At one end of a robot vacuum's brush roller, this part passes the drive's torque into the roller's core and keeps the brush strips from sliding out. Measured outward from the core's end face, the drive's nose stands at 2.5 mm, and its square plug, 5.6 mm across at 2.3 mm, narrows by 7° per side to its tip 2.7 mm inside the core; the core is 22 mm in diameter, with a 10 mm square bore with R0.5 corners and four strip slots between 7.6 and 11 mm from the axis. It runs at 1,230 rpm in dust and hair, sees 0.26 N·m at a jam, and must let the user tilt the roller off the plug; 60,000 a year.

Torque enters through one square and leaves through another, so the part is a square sleeve with a flange. Acetal slides easily off the plug and stands the small knocks of the loose fit. It is injection moulded, parted at the outer face.

The sleeve is 10.09 mm across and presses into the 10 mm bore by 0.09 mm; its last millimetre tapers by 20° to lead it in. The inner square starts at 5.85 mm, 0.25 mm wider than the plug, which together with the plug's taper lets the roller tilt off. Between the squares 2.1 mm of wall remains.

The flange is 2 mm thick and leaves 0.5 mm to the drive's nose. At 26 mm in diameter it covers all four slots, so the strips can't creep out at this end and need no fastening of their own.

CAD program (build123d, mm):

```python
"""Drive cap."""

from build123d import *

THIN = 2
CORE_D = 22
CORE_BORE = 10
ROLLER_PLUG = 5.6


def rect(x0, x1, y0, y1, r=0):
    with BuildSketch() as s:
        with Locations(((x0 + x1) / 2, (y0 + y1) / 2)):
            RectangleRounded(abs(x1 - x0), abs(y1 - y0), r) if r else Rectangle(abs(x1 - x0), abs(y1 - y0))
    return s.sketch


def oblong(w, h, r=0, at=(0, 0)):
    return rect(at[0] - w / 2, at[0] + w / 2, at[1] - h / 2, at[1] + h / 2, r)


def disc(d, *centres):
    with BuildSketch() as s:
        with Locations(*(centres or [(0, 0)])):
            Circle(d / 2)
    return s.sketch


def pad(outline, z0, z1, draft=0, mode=Mode.ADD, plane=Plane.XY, r=0):
    """Extrudes a sketch from z0 to z1; with draft it narrows toward z1, and r rounds the edges there."""
    way = (0, 0, abs(z1 - z0))
    solids = [Solid.extrude_taper(f, way, draft) if draft else Solid.extrude(f, way) for f in outline.faces()]
    if r:
        solids = [solid.fillet(r, solid.faces().sort_by(Axis.Z)[-1].edges()) for solid in solids]
    add([plane.offset(z0).location * (solid if z1 > z0 else solid.mirror(Plane.XY)) for solid in solids], mode=mode)


def pocket(outline, z0, z1, draft=0, plane=Plane.XY, r=0):
    pad(outline, z0, z1, draft, Mode.SUBTRACT, plane, r)


def roller_cap():
    """z = 0 is its outer face."""
    pad(disc(CORE_D + 4), 0, THIN)
    plug = oblong(CORE_BORE + 0.09, CORE_BORE + 0.09, 0.6)
    pad(plug, THIN, THIN + 5)
    pad(plug, THIN + 5, THIN + 6, 20)  # lead-in


with BuildPart() as cap:
    roller_cap()
    pocket(oblong(ROLLER_PLUG + 0.25, ROLLER_PLUG + 0.25, 0.6), 0, THIN + 6, 0.6)

result = cap.part
```
